Datum: the middle of the plate's top face; x along the beam, y across.

- Joins the drive head of a linear module to the neck of its slider.
- Head above: 110 x 60 mm. Eight M5 screws come down at x ±26 and ±48, y ±25, and reach 6 mm below the datum. A hollow of 40 x 23 mm in its middle is free for screw heads.
- Neck below: 25 mm along x, 18.6 mm across, its top 3.5 mm under the datum, with four M4 threads on 15 x 11 mm.
- Two idlers, 32 mm in diameter and 20 mm wide, at x ±32.7, dip 11.5 mm below the datum. A 20 mm belt runs round their inner sides.
- The fixed beam lies 9.5 mm below the datum.
- Load: 880 N up or down, centred; 97 N along x.
- 400 a year.

At 7.5 mm thick the plate clears the beam by 2 mm and gives the M5 screws their full 6 mm of thread.

Two windows, 39 x 24 mm, let idlers and belt through with 2 mm at each side. Between them stays a bridge as long as the neck, 25 mm. A groove under it, 4 mm deep and 18.7 mm wide, fits over the neck and keeps the head square, so the four M4 screws only clamp.

The groove leaves 3.5 mm of bridge. When the load hangs, each pair of screws pulls 440 N, 6.5 mm in from the window's edge: 2.9 N m over 16 x 3.5² / 6 = 33 mm³ gives 88 MPa at the screw holes. That is well inside what 6061-T6 bears.

It is milled from flat bar and anodised black.

The part in CadQuery (millimetres):

```python
"""Box plate. Its top is z = 0. The neck of the carrier fits the groove under the bridge between the two windows."""

import cadquery as cq

SIDES = (-1, 1)
NECK_PLAY = 0.1  # a neck in its groove

BOX_LENGTH, BOX_WIDTH = 110, 60
BOX_SCREWS_X, BOX_SCREWS_Y = (26, 48), 25
BOX_THREAD = 5

PLATE_THICK = 7.5
PLATE_WINDOW = (12.5, 51.5, 12)
PLATE_WINDOW_R = 3
PLATE_GROOVE = 4

NECK_WIDTH = 18.6  # it rises under the loop of the belt, between the idlers
NECK_SCREWS = (7.5, 5.5)
NECK_CLEARANCE = 4.5

BOX_SCREWS = [(i * x, side * BOX_SCREWS_Y) for i in SIDES for x in BOX_SCREWS_X for side in SIDES]
NECK_HOLES = [(i * NECK_SCREWS[0], side * NECK_SCREWS[1]) for i in SIDES for side in SIDES]

near, far, half = PLATE_WINDOW

windows = (
    cq.Workplane("XY")
    .rarray(near + far, 1, 2, 1)
    .rect(far - near, 2 * half)
    .extrude(-PLATE_THICK)
    .edges("|Z")
    .fillet(PLATE_WINDOW_R)
)

groove = (
    cq.Workplane("XY")
    .box(near + far, NECK_WIDTH + NECK_PLAY, PLATE_GROOVE, centered=(True, True, False))
    .translate((0, 0, -PLATE_THICK))
)

result = (
    cq.Workplane("XY")
    .rect(BOX_LENGTH, BOX_WIDTH)
    .extrude(-PLATE_THICK)
    .cut(windows)
    .cut(groove)
    .pushPoints(BOX_SCREWS)
    .hole(BOX_THREAD)
    .pushPoints(NECK_HOLES)
    .hole(NECK_CLEARANCE)
)
```
